Seal the joint between a motor's flat top and the hollow terminal housing that stands on it, against coolant and oil mist, to IP67. Take the housing's centre as datum.

The housing's rim is 50 mm square outside and 44 inside. It rests on two feet that hold the rim 1.2 mm above the motor. The feet reach out to 21 mm on either side and are 12.7 mm wide, centred 4 mm forward of the datum. They must touch bare metal.

A cable bush comes through the motor's top, with a flange 30.4 x 12.4 mm centred 15.5 mm rearward. An earth screw with its ring terminal, 8 mm across, stands on the motor's top inside the housing, 15 mm to one side of the datum and 16 mm forward. The seal has to stay put on the housing while that is turned over and lowered. 6,000 a year.

The feet fix the gap at 1.2 mm, so a sheet of 1.5 mm is squeezed by a fifth, and the screws can't crush it. Nitrile rubber stands the oil. It comes self-adhesive and stays on the housing during assembly. A steel-rule die cuts it.

The outline is 50.5 mm square, a little over the rim. The window is 39 mm wide and 44 long, which makes the side strips 5.75 mm wide and leaves 0.5 mm beside the earth terminal. Two notches widen it to 42.2 mm round the feet, with 0.1 mm to spare at their ends, and still leave 4.15 mm of rubber outside.

Front and rear strips are 3.25 mm wide, because the bush's flange ends 21.7 mm behind the centre and the window must clear it. The notches' corners are rounded by 0.5 mm.

CAD program (CadQuery, mm):

```python
"""Pedestal gasket."""

import cadquery as cq

LEAD = 0.5  # radius of the notches' corners
PEDESTAL_FOOT = 50
PEDESTAL_WALL = 3
FOOT_Y = -4
FOOT_W = 14
PAD_SPAN = 42
GASKET, GASKET_T, GASKET_R = 50.5, 1.5, 2.5  # gaskets are drawn at their free thickness
GASKET_WINDOW = PEDESTAL_FOOT - 2 * PEDESTAL_WALL
GASKET_WAIST = 39


def gasket_window():
    """Its two notches fit round the pedestal's feet."""
    notches = cq.Workplane("XY").center(0, FOOT_Y).rect(PAD_SPAN + 0.2, FOOT_W - 1).extrude(GASKET_T)
    return (
        cq.Workplane("XY")
        .rect(GASKET_WAIST, GASKET_WINDOW)
        .extrude(GASKET_T)
        .edges("|Z")
        .fillet(GASKET_R)
        .union(notches)
        .edges("|Z")
        .filter(lambda e: abs(e.Center().y - FOOT_Y) < FOOT_W / 2)
        .fillet(LEAD)
    )


gasket = (
    cq.Workplane("XY")
    .rect(GASKET, GASKET)
    .extrude(GASKET_T)
    .edges("|Z")
    .fillet(GASKET_R)
    .cut(gasket_window())
)

result = gasket
```
